This rod moves the slide valve of a model steam engine from outside the steam chest. Heights are from the middle of the valve at mid-travel; the rod moves 3 mm either way.

- Valve end: a loose brass block, 4 mm thick, with an M2.5 through thread, centred at 0. A slot in the valve stops it turning and leaves room for a rod up to 3.4 mm across.
- Chest: a 3 mm guide hole from 13 to 21.5 mm, then packing for a 3 mm rod up to 25 mm, then a gland up to 32 mm.
- Upper end: a head with an M2.5 thread 6.6 mm deep, its lower face at 38.6 mm. The valve's height is set by turning this head, which is then locked while the rod is held still.
- Load: 20 N push and pull.
- Wet steam at about 134 °C.
- 100 a year.

Wet steam and packing call for a smooth rod that does not rust, so it is stainless steel, ground to 2.96 mm between its two threads.

The plain part is 28.6 mm long and starts 6 mm above the valve's middle. At the top of its travel it starts at 9 mm, still below the guide hole, so no thread enters guide or packing. The lower M2.5 thread is 10 mm long and passes right through the block. The upper one is 8.5 mm long: 4.5 mm enters the head, and the rest takes a 2 mm lock nut with 2 mm to spare. Half a turn of the head moves the valve 0.22 mm.

To hold the rod while locking, it has two flats 2.5 mm apart and 3 mm long. With the valve at the top they stand 1.6 mm clear of the gland. With it at the bottom they stay 2.6 mm above the packing, so they never cut it.

Stress is low: 20 N on an M2.5 thread is about 6 MPa.

CAD program (CadQuery, mm):

```python
"""Valve rod."""

import cadquery as cq

PITCH = {2: 0.4, 2.5: 0.45, 3: 0.5, 4: 0.7, 5: 0.8, 6: 0.75}  # M6 is the fine pipe thread
PLAY = 0.04
GASKET = 0.43
PLINTH_T = 24
PAD_H = 76
CYLINDER_X = 86
CYLINDER_L = 65
CYLINDER_FOOT_T = 6.5
VALVE_ROD_FLATS = 2.5
ROD_FLAT_L = 3
ROD_FLAT_DROP = 2.5
HEAD_THREAD = 8.5
HEAD_IN = 4.5
PORT_X = 22.5
CHEST_T = 12
VALVE_ROD_D = 3
VALVE_THREAD = 10
ROD_HEAD_L = 12
VALVE_LINK_L = 74
LEVER_L = 15
ROCK_H = 16
PAD_Z = PLINTH_T + PAD_H
PORT_Z = PAD_Z + CYLINDER_FOOT_T + GASKET + CYLINDER_L / 2
CHEST_X = CYLINDER_X + PORT_X + GASKET
VALVE_X = CHEST_X + CHEST_T / 2
ROCK = (VALVE_X + LEVER_L, PAD_Z + ROCK_H)
VALVE_DROP = ROCK[1] + VALVE_LINK_L - PORT_Z


def turned(*outline):
    """A solid round Z, from its outline of (diameter, z)."""
    return (
        cq.Workplane("XZ")
        .polyline([(d / 2, z) for d, z in outline])
        .close()
        .revolve(360, (0, 0), (0, 1))
    )


def thread_end(d):
    """Diameter of a thread's root, and the length of its chamfer."""
    return d - 1.4 * PITCH[d], 0.7 * PITCH[d]


def stud_end(d, length):
    """A thread that stands on z = 0."""
    root, tip = thread_end(d)
    return turned((0, 0), (d, 0), (d, length - tip), (root, length), (0, length))


def sliding_rod(d, length, thread, across):
    """A ground rod with spanner flats and the thread for its head; z = 0 is its lower shoulder."""
    flats = (
        cq.Workplane("XY", origin=(0, 0, length - ROD_FLAT_DROP))
        .pushPoints([(0, across), (0, -across)])
        .box(across, across, ROD_FLAT_L)
    )
    return (
        cq.Workplane("XY")
        .circle((d - PLAY) / 2)
        .extrude(length)
        .cut(flats)
        .union(stud_end(thread, HEAD_THREAD).translate((0, 0, length)))
    )


VALVE_SHOULDER = 6  # above the middle of the valve
VALVE_ROD_L = VALVE_DROP - VALVE_SHOULDER - ROD_HEAD_L + HEAD_IN - HEAD_THREAD

rod = sliding_rod(VALVE_ROD_D, VALVE_ROD_L, 2.5, VALVE_ROD_FLATS).union(
    stud_end(2.5, VALVE_THREAD).rotate((0, 0, 0), (1, 0, 0), 180)
)

result = rod
```
